A snap switch stores its energy in a spring whose rod pushes on an 8 mm cross pin, 36 mm from a 12 mm axle. A pair of these parts, one on each side of the rod's 16 mm wide head, holds the pin at that radius while it swings 74 degrees freely on the axle; the pin must not work loose. The spring's push peaks at 525 N, shared by the pair. Two frame plates stand 24 mm apart outside them, and a spacer post limits the reach to 52 mm from the axle. With two to a switch, 2,000 are needed a year.

Each part is a plain link between axle and pin. The room settles its thickness: 24 mm less the 16 mm head leaves 4 a side, so 3 mm plate leaves 1 mm a side to share between head and frame.

The spring loads it lightly: half of 525 N on the pin's 8 x 3 mm is 11 MPa, and S355 suits the press fit.

The outline is a slot shape, 20 mm wide, with its round ends centred on the two holes. That leaves 3.9 mm of metal round the axle hole and 6 round the pin, where the press fit stretches it. It reaches 46 mm from the axle, 6 clear of the post.

The axle hole is 12.2 mm, to turn freely. The pin's is reamed to 7.95 mm, so the pin is held by the press fit and needs no clips, which the gap has no room for. Both holes are finished in one jig, because the pair must agree on the 36 mm. Zinc plating follows.

The model, in CadQuery:

```python
"""Cam."""

import cadquery as cq

LEVER = 3
RUN = 0.2
AXLE_D = 12
DOWEL = 8
DOWEL_SEAT = DOWEL - 0.05  # press fit
CAM_R = 36
LOBE_R = 46

lobe_d = 2 * (LOBE_R - CAM_R)

result = (
    cq.Workplane("XY")
    .center(CAM_R / 2, 0)
    .slot2D(CAM_R + lobe_d, lobe_d)
    .extrude(LEVER)
    .faces(">Z")
    .workplane(origin=(0, 0, 0))
    .hole(AXLE_D + RUN)
    .pushPoints([(CAM_R, 0)])
    .hole(DOWEL_SEAT)
)
```
